A small robot carries its 9 V battery upright between two gearboxes, under a circuit board. Pupils change it by hand from behind. Datum: deck top, centre line, under the axle; Y to the tail, millimetres.

- Battery: 17.5 wide (some only 15.5), 26.5 high, body up to 46.4 long, 45 g. It slides on the deck, studs to the rear, with its front end at Y −13.5.
- Gearboxes: inner faces X ±11, up to Z 22.5, ending at Y 11.2 with corners rounded to 4 mm, but with eyes to Y 16.3 above Z 8.5. Motor brackets reach back to Y −15.9.
- Solder ends above, from Z 29.4.
- Two board spacers at (±20.3, 20.3), screwed down with M3 from below; their feet stand at Z 1.0.
- Two battery leads, 1.6 thick, run forward from the rear and must stay out of the battery's path.
- It must hold the battery with the robot any way up.
- 3,000 a year.

Guiding, latching and keeping wires aside in one piece suits an ABS moulding, with 1.2 mm walls and 0.6° draft.

It is a hood open to the deck and the rear. Inside it is 17.9 mm wide at the roof and 26.9 mm high. Outside it is 20.9 mm at the foot, which leaves about 0.5 mm to each gearbox, but 0.3 mm where the wall is thicker below the trough, and its roof at Z 28.1 stays under the solder ends.

The rear side walls are cut free as two arms, 17.4 mm long and tapering in height. Their hooks stand 14.4 mm apart, so they still catch a 15.5 mm battery. The widest one spreads each arm by 1.55 mm, a strain of 3 x 1.2 x 1.55/(2 x 17.4²) = 0.9%, which ABS takes repeatedly. Flared ramps guide the battery in and serve as thumb tabs.

Two ears, 1 mm thick, go under the spacers, so no extra screws are needed. A trough outside one wall, above the gearbox, pinches the leads one over the other. Just as wide as a lead midway between the two, it would not: its sides have draft, so it would be 1.58 mm wide at the lower lead and 1.62 mm at the upper, and one would be barely gripped and the other loose by 0.02 mm. The trough is therefore 0.2 mm narrower over its whole depth, 1.38 and 1.42 mm at the two leads, and squeezes them by 0.22 and 0.18 mm.

The model, in CadQuery:

```python
"""Battery clip. A hood over the battery, which slides in on the deck from behind until two hooks close after it."""

import math

import cadquery as cq

DRAFT = 0.6
M3_HOLE = 3.2
CUT_PLAY = 0.4
WASHER_T = 0.5
CELL_THICK = 17.5
CELL_HIGH = 26.5
CELL_LONG = 46.4
CELL_Y = -13.5
CLIP_WALL, CLIP_IN, CLIP_ROOF = 1.2, (CELL_THICK + CUT_PLAY) / 2, CELL_HIGH + CUT_PLAY
ARM_Y, ARM_HIGH, HOOK_Y, HOOK_LONG, HOOK_BEVEL = 15.5, 10, CELL_Y + CELL_LONG, 6, 5
HOOK_IN, MOUTH = 7.2, 11  # half widths: the hooks catch cells from 15.5 thick, and their ramps find one that starts 2 aside
EAR_T, EAR_WIDE, EAR_Y = 2 * WASHER_T, 8, 10.5
LEAD_D, TROUGH_Y, TROUGH_LONG, TROUGH_DEEP = 1.6, 10, 16, 3.6
LEAD_PINCH = 0.2  # midway between the two leads, the trough is so much narrower than a lead
POST_X = 20.3
POST_Y = 20.3
POSTS = [(-POST_X, POST_Y), (POST_X, POST_Y), (0, -27)]  # the two spacers on the ears, and a third one ahead of the clip


def drafted_block(width, length, height, y):
    """A block on the deck, from y backwards, whose four sides spread downwards from its top."""
    spread = 2 * height * math.tan(math.radians(DRAFT))
    return (
        cq.Workplane("XY", origin=(0, y + length / 2, height))
        .rect(width, length)
        .workplane(offset=-height)
        .rect(width + spread, length + spread)
        .loft()
    )


def cell_room(length):
    """The inside of the battery clip, from its front wall."""
    return drafted_block(2 * CLIP_IN, length, CLIP_ROOF, CELL_Y - CUT_PLAY)


def under_arms():
    """What is cut from the clip's side walls to leave two tapered arms."""
    return (
        cq.Workplane("YZ")
        .polyline([(ARM_Y, 0), (HOOK_Y + 1, 0), (HOOK_Y + 1, CLIP_ROOF - ARM_HIGH), (HOOK_Y - 1, CLIP_ROOF - ARM_HIGH), (ARM_Y + 0.1, EAR_T + 1)])
        .close()
        .extrude(MOUTH, both=True)
    )


out, top, front = CLIP_IN + CLIP_WALL, CLIP_ROOF + CLIP_WALL, CELL_Y - CUT_PLAY - CLIP_WALL
clip = drafted_block(2 * out, HOOK_Y + 0.2 - front, top, front)

# ears, under the rear spacers
ear = (
    cq.Workplane("XY")
    .polyline([(CLIP_IN, EAR_Y), (POST_X - 4, EAR_Y), (POST_X + 3, POST_Y - 2), (POST_X - 2.5, POST_Y + 2.8), (MOUTH, ARM_Y - 0.1), (CLIP_IN, ARM_Y - 0.1)])
    .close()
    .extrude(EAR_T)
    .union(cq.Workplane("XY").pushPoints([POSTS[1]]).circle(EAR_WIDE / 2).extrude(EAR_T))
    .cut(cq.Workplane("XY").pushPoints([POSTS[1]]).circle(M3_HOLE / 2).extrude(EAR_T))
)
clip = clip.union(ear).union(ear.mirror("YZ"))
clip = clip.cut(cell_room(2 * CELL_LONG)).cut(under_arms())

# frees the arms from the roof
roof_end = cq.Workplane("XY", origin=(0, ARM_Y, CLIP_ROOF))
clip = clip.cut(
    roof_end.box(2 * CLIP_IN, CELL_LONG, CLIP_WALL, centered=(True, False, False)).cut(
        roof_end.box(2 * CLIP_IN - 2, HOOK_Y - 2 - ARM_Y, CLIP_WALL, centered=(True, False, False))
    )
)

# lead-in under the roof
clip = clip.cut(
    cq.Workplane("YZ", origin=(0, HOOK_Y - 2, CLIP_ROOF))
    .polyline([(-3, 0), (0, 0), (0, 0.7)])
    .close()
    .extrude(CLIP_IN - 0.5, both=True)
)

# hooks, with ramps that are also their thumb tabs
hook_high = CLIP_WALL + ARM_HIGH
hook_top = (
    cq.Workplane("XY", origin=(0, HOOK_Y, top))
    .polyline([(HOOK_IN, 0), (out + 0.3, 0), (out + 0.3, 2.5), (MOUTH + 1, HOOK_LONG - 0.7), (MOUTH, HOOK_LONG), (HOOK_IN, 0.7)])
    .close()
    .val()
)
hook_foot = hook_top.offset2D(-hook_high * math.tan(math.radians(DRAFT)), "intersection")[0]
hook_foot = hook_foot.moved(cq.Location((0, 0, -hook_high)))
hook = cq.Workplane(obj=cq.Solid.makeLoft([hook_top, hook_foot]))
clip = clip.union(hook).union(hook.mirror("YZ"))
clip = clip.cut(
    cq.Workplane("YZ", origin=(0, HOOK_Y + HOOK_LONG, top))
    .polyline([(-HOOK_BEVEL, 0), (0, -HOOK_BEVEL), (0, 0)])
    .close()
    .extrude(2 * MOUTH, both=True)
)

# a trough that pinches the two leads, outside the battery's way
floor = top - TROUGH_DEEP
trough = (
    cq.Workplane("XZ", origin=(out, TROUGH_Y, 0))
    .polyline([(0, floor), (0, 0), (0.3, 0), (0.55, floor - 1), (LEAD_D + 1.1, floor - 1), (LEAD_D + 1, top), (LEAD_D - LEAD_PINCH + 0.05, top), (LEAD_D - LEAD_PINCH, floor)])
    .close()
    .extrude(TROUGH_LONG)
)

result = clip.union(trough)
```
